This is the skirt along the robot's right side. It covers the cooling-spray hoses and holds five spray nozzles. 40 a year.

Datum: x aft from the robot's middle, y from its centre line, z from the ground.
- The hull's ledge has its edge at y = 437.3 and its top at z = 588. The skirt hangs from it.
- The hull's side lies at y = 400. One M6 screw with a 37.3 mm spacer ties the skirt to it at x = -328, z = 398.
- The rear wall reaches the skirt from z = 430 up and ends at x = 760.
- The cover above has its front at x = -710, with a 55 mm chamfered corner. The nose begins at y = 333 there.
- Nozzles, M10 × 1, point outward at (x, z) = (-509, 528), (-254, 415), (466, 415) and (±513, 385). They screw in from outside, after painting.

It sees spray, mud and vibration, and carries only hoses, nozzles and a light sheet panel on its outer face.

A long, lightly loaded skirt suits folded sheet: 2.66 mm S235, laser cut and bent. Its outer face lies at y = 440, so the inner face meets the ledge's edge at 437.3 for the weld.

The side wall runs from z = 588 down to 385. At the front, two 45° bends follow the cover's chamfer and carry the sheet across to the nose, so the corner needs no seam. The lower rear corner is cut away up to z = 430, where the rear wall begins.

Sheet this thin won't hold a thread, so each nozzle gets a 12.5 mm hole for a weld nut. Two nozzles sit exactly on the lower edge. There the outline swells into round tabs of 30 mm, which leave 8.75 mm of steel round the hole. One 6.6 mm hole takes the stay screw, which steadies the free lower edge.

The model, in build123d:

```python
"""Sill right."""

import math
from build123d import *

COVER = 2.66
BRACKET = 4.76
PLATE = 6.35
BEND_RADIUS = {COVER: 3, BRACKET: 6, PLATE: 8}
SEAM = 0.2
CLEAR = {3: 3.4, 4: 4.5, 5: 5.5, 6: 6.6, 8: 9, 10: 11, 12: 13.5, 16: 18}
WELD_NUT = {4: (9, 3.5, 6), 5: (10, 4, 7), 6: (11, 5, 8), 8: (14, 6.5, 10.5), 10: (17, 8, 12.5)}  # DIN 929: across flats, height, hole in the sheet
NUT_HOLE = {d: sizes[2] for d, sizes in WELD_NUT.items()}
FITTING = 10
SIDES = (-1, 1)  # front, rear
WAIST_Z = 588
BODY_Y = 440
BODY_REAR = 760
SILL_Z, SILL_HEEL = 385, (700, 430)
NOSE_FRONT = -1112
NOSE_Y = 190
NOSE_TAPER = 19.5
SILL_NOZZLES = [(-509, 528), (-254, 415), (466, 415)]
TRACK_NOZZLES, SILL_TAB = [(end * 513, SILL_Z) for end in SIDES], 30  # each on a round tab of the sill
SILL_STAY = (-328, 398)
STEP_FRONT = -710
STEP_CHAMFER = 55
HIGH = (Align.CENTER, Align.CENTER, Align.MAX)
CUT = Mode.SUBTRACT
UP = (0, 0, 1)
LEFT = (0, -1, 0)


def tan(degrees):
    return math.tan(math.radians(degrees))


def side_plane(y):
    """Sketch plane with x aft and y up, at y; it extrudes to the left."""
    return Plane.XZ.offset(-y)


def rod(d, start, end, mode=Mode.ADD):
    way = Vector(end) - Vector(start)
    add(Solid.make_cylinder(d / 2, way.length, Plane(start, z_dir=way)), mode=mode)


def bore(d, depth, places):
    """Holes that start at each place and run down its z axis."""
    with Locations(*places):
        Cylinder(d / 2, depth, align=HIGH, mode=CUT)


def inset(points, amounts, normal=Vector(UP)):
    """A polygon, anticlockwise about the normal, with each edge moved inward: the two ends of every edge."""
    ways = [(b - a).normalized() for a, b in zip(points, [*points[1:], points[0]])]
    ends = []
    for k, corner in enumerate(points):
        before, after = corner + normal.cross(ways[k - 1]) * amounts[k - 1], corner + normal.cross(ways[k]) * amounts[k]
        turn = ways[k - 1].cross(ways[k]).dot(normal)
        if abs(turn) > 0.01:
            before = after = before + ways[k - 1] * ((after - before).cross(ways[k]).dot(normal) / turn)
        ends.append((before, after))
    return [(ends[k][1], ends[(k + 1) % len(points)][0]) for k in range(len(points))]


def facing(wall):
    return sum((a.cross(b) for a, b in zip(wall, [*wall[1:], wall[0]])), Vector()).normalized()


def common_edge(one, other):
    """The numbers of the edges along which two walls meet, and whether these run the same way."""
    for i, (a, b) in enumerate(zip(one, [*one[1:], one[0]])):
        way = (b - a).normalized()
        for j, (c, d) in enumerate(zip(other, [*other[1:], other[0]])):
            s, t = (c - a).dot(way), (d - a).dot(way)
            if max((p - a).cross(way).length for p in (c, d)) < 0.01 and min(max(s, t), (b - a).length) - max(min(s, t), 0) > 1:
                return i, j, t > s


def folded(thickness, outward, walls, beside=()):
    """A folded sheet from the corners of its walls' outer faces; the first wall faces outward.

    Each wall is bent off the first earlier wall that it meets. Where it meets another one,
    or one of the walls beside, which belong to other pieces, it leaves a corner seam.
    """
    count, radius = len(walls), BEND_RADIUS[thickness]
    walls = [[Vector(p) for p in wall] for wall in (*walls, *beside)]
    if facing(walls[0]).dot(Vector(outward)) < 0:
        walls[0].reverse()
    back, bends = [[0] * len(wall) for wall in walls], []
    for k in range(1, len(walls)):
        met = [n for n in range(min(k, count)) if common_edge(walls[n], walls[k])]
        if met and common_edge(walls[met[0]], walls[k])[2]:
            walls[k].reverse()
        for n in met:
            i, j, _ = common_edge(walls[n], walls[k])
            way = (walls[n][(i + 1) % len(walls[n])] - walls[n][i]).normalized()
            one, other = facing(walls[n]), facing(walls[k])
            angle = math.degrees(math.atan2(one.cross(other).dot(way), one.dot(other)))
            bent = n == met[0] and k < count
            back[n][i] = back[k][j] = (thickness * (angle > 0) + radius * bent) * tan(abs(angle) / 2) + (not bent) * SEAM / 2
            bends += [(n, i, k, j, way, angle)] * bent
    edges = [inset(wall, amounts, facing(wall)) for wall, amounts in zip(walls[:count], back)]
    solids = []
    for wall, sides in zip(walls, edges):
        spots = [p for side in sides for p in side]
        spots = [p for p, q in zip(spots, [spots[-1], *spots]) if (p - q).length > 1e-6]
        solids.append(Solid.extrude(Face(Wire.make_polygon(spots)), facing(wall) * -thickness))
    for n, i, k, j, way, angle in bends:
        start, normal = edges[n][i][0], facing(walls[n])
        a, b = (start + way * s for s in sorted((p - start).dot(way) for p in (*edges[n][i], *edges[k][j]))[1:3])
        centre = a - normal * (radius + thickness if angle > 0 else -radius)
        strip = Face(Wire.make_polygon([a, b, b - normal * thickness, a - normal * thickness]))
        solids.append(Solid.revolve(strip, abs(angle), Axis(centre, way if angle > 0 else -way)))
    return solids[0].fuse(*solids[1:]).clean() if count > 1 else solids[0]


def pierce(plane, holes, depth):
    """Round holes (x, y, diameter) through a sheet that lies under the plane."""
    for d in sorted({hole[2] for hole in holes}):
        bore(d, depth, [plane.location * Pos(x, y) for x, y, size in holes if size == d])


def nose_y(x):
    """Half the nose's width."""
    return NOSE_Y + (x - NOSE_FRONT) * tan(NOSE_TAPER)


def make_sill():
    """The left one."""
    corner, heel = STEP_FRONT + STEP_CHAMFER, SILL_HEEL
    side = [(corner, -BODY_Y, WAIST_Z), (corner, -BODY_Y, SILL_Z), (heel[0], -BODY_Y, SILL_Z), (BODY_REAR, -BODY_Y, heel[1]), (BODY_REAR, -BODY_Y, WAIST_Z)]
    plan = [(corner, -BODY_Y), (STEP_FRONT, STEP_CHAMFER - BODY_Y), (STEP_FRONT, -nose_y(STEP_FRONT + COVER))]
    with BuildPart() as part:
        add(folded(COVER, LEFT, [side, *[[(*a, SILL_Z), (*b, SILL_Z), (*b, WAIST_Z), (*a, WAIST_Z)] for a, b in zip(plan, plan[1:])]]))
        for x, z in TRACK_NOZZLES:
            rod(SILL_TAB, (x, -BODY_Y, z), (x, COVER - BODY_Y, z))
        pierce(side_plane(-BODY_Y), [(x, z, NUT_HOLE[FITTING]) for x, z in SILL_NOZZLES + TRACK_NOZZLES] + [(*SILL_STAY, CLEAR[6])], COVER)
    return part.part


shape = make_sill()

with BuildPart() as part:
    add(shape)
    mirror(about=Plane.XZ, mode=Mode.REPLACE)

result = part.part
```
